Design the plate that joins the two hip servos of a small indoor walking robot and carries its electronics; one is needed a year. From the midpoint between the hip axes, in mm with y rearward, it takes M2 servo screws at x ±19.25 and ±34.75, y 7.75 and -26.75; M2 board posts at (±21.5, -31.5 and -64.5); a roof bracket held by M2 screws from above at (±45.5, -7 and -35); a 12 mm grommet at (0, -10); an M8 charging socket at (35, -47); a 12 x 0.8 strap at y 0.6 and 22.4; and a switch at (-42, 13.5) with M2 screws 10.5 either side in y and a 4 mm square knob that travels 3.5 in y. The shell's 100 mm square rim, centred at (0, -21), ends 0.8 above the plate, and tape from its side and rear walls folds underneath. With all the robot's weight on one toe, the leg bends the plate with 0.30 N m.

Everything mounts on one plane, so a flat laser-cut plate of 5052-H32 aluminium does the job without a bend.

Bending asks little: 6 x 300 / (82 x 1.5²) = 9.8 MPa in the section through the grommet and strap slots. The 1.5 mm thickness serves the roof bracket's threads, giving 3.75 turns of M2. Those four holes are tapped, so the bracket screws go in from above without nuts; the other M2 holes are 2.2 mm clearance.

The outline is 96 x 98 mm with 1.5 mm corners. It stays 2 mm inside the rim at the sides and rear, where the tape comes down, and lies flush at the front.

The strap slots are 16 x 2 mm, so the strap threads easily. The knob's opening is 5 x 8.5 mm: its size plus travel, with 0.5 mm all round. The socket gets 8.2 mm.

The part in build123d (millimetres):

```python
"""Deck."""

from build123d import *

M2 = 2.0
M2_CLEAR = 2.2
SERVO_MID = 9.5  # from the shaft to the middle of the case
CASE_SCREWS = [(SERVO_MID + i * 34.5 / 2, j * 15.5 / 2) for i in (-1, 1) for j in (-1, 1)]
HIP_X = 27
LEFT, RIGHT = 1, -1
SHELL_BASE = 100
SHELL_Y = -21
DECK_INSET = 2  # from the shell's rim at the sides and the rear; its front edge lies flush
DECK_W, DECK_L, DECK_T, DECK_CORNER = SHELL_BASE - 2 * DECK_INSET, SHELL_BASE - DECK_INSET, 1.5, 1.5
GROMMET_Y = -10
GROMMET_HOLE = 12
SUPPORT_SCREWS = [(i * 45.5, j * 14) for i in (-1, 1) for j in (-1, 1)]
PACK_W = 21
PACK_Y = 11.5
STRAP_T = 0.8
SLOT = (14, 2)
SWITCH_AT = (-42, 13.5)
SWITCH_PITCH = 21
KNOB = 4
KNOB_TRAVEL = 3.5
JACK_AT = (35, -47)
JACK_HOLE = 8.2
BOARD_Y = -48
BOARD_SCREWS = [(i * 21.5, j * 16.5) for i in (-1, 1) for j in (-1, 1)]
SUPPORT_HOLES = [(x, SHELL_Y + y) for x, y in SUPPORT_SCREWS]
POST_HOLES = [(x, BOARD_Y + y) for x, y in BOARD_SCREWS]
SWITCH_HOLES = [(SWITCH_AT[0], SWITCH_AT[1] + j * SWITCH_PITCH / 2) for j in (-1, 1)]
HIP_HOLES = [(HIP_X + across, -along) for along, across in CASE_SCREWS]  # left hip: rear pair, front pair, the inner one first

with BuildPart() as deck:
    with BuildSketch():
        with Locations((0, SHELL_Y - DECK_INSET / 2)):
            RectangleRounded(DECK_W, DECK_L, DECK_CORNER)
        with Locations((0, GROMMET_Y)):
            Circle(GROMMET_HOLE / 2, mode=Mode.SUBTRACT)
        with Locations(*[(0, PACK_Y + j * (PACK_W + STRAP_T) / 2) for j in (-1, 1)]):
            SlotOverall(SLOT[0] + SLOT[1], SLOT[1], mode=Mode.SUBTRACT)
        with Locations(SWITCH_AT):
            RectangleRounded(KNOB + 1, KNOB + KNOB_TRAVEL + 1, 0.8, mode=Mode.SUBTRACT)
        with Locations(*[(side * x, y) for side in (LEFT, RIGHT) for x, y in HIP_HOLES], *POST_HOLES, *SWITCH_HOLES):
            Circle(M2_CLEAR / 2, mode=Mode.SUBTRACT)
        with Locations(JACK_AT):
            Circle(JACK_HOLE / 2, mode=Mode.SUBTRACT)
        # tapped for the roof support
        with Locations(*SUPPORT_HOLES):
            Circle(M2 / 2, mode=Mode.SUBTRACT)
    extrude(amount=DECK_T)

result = deck.part
```
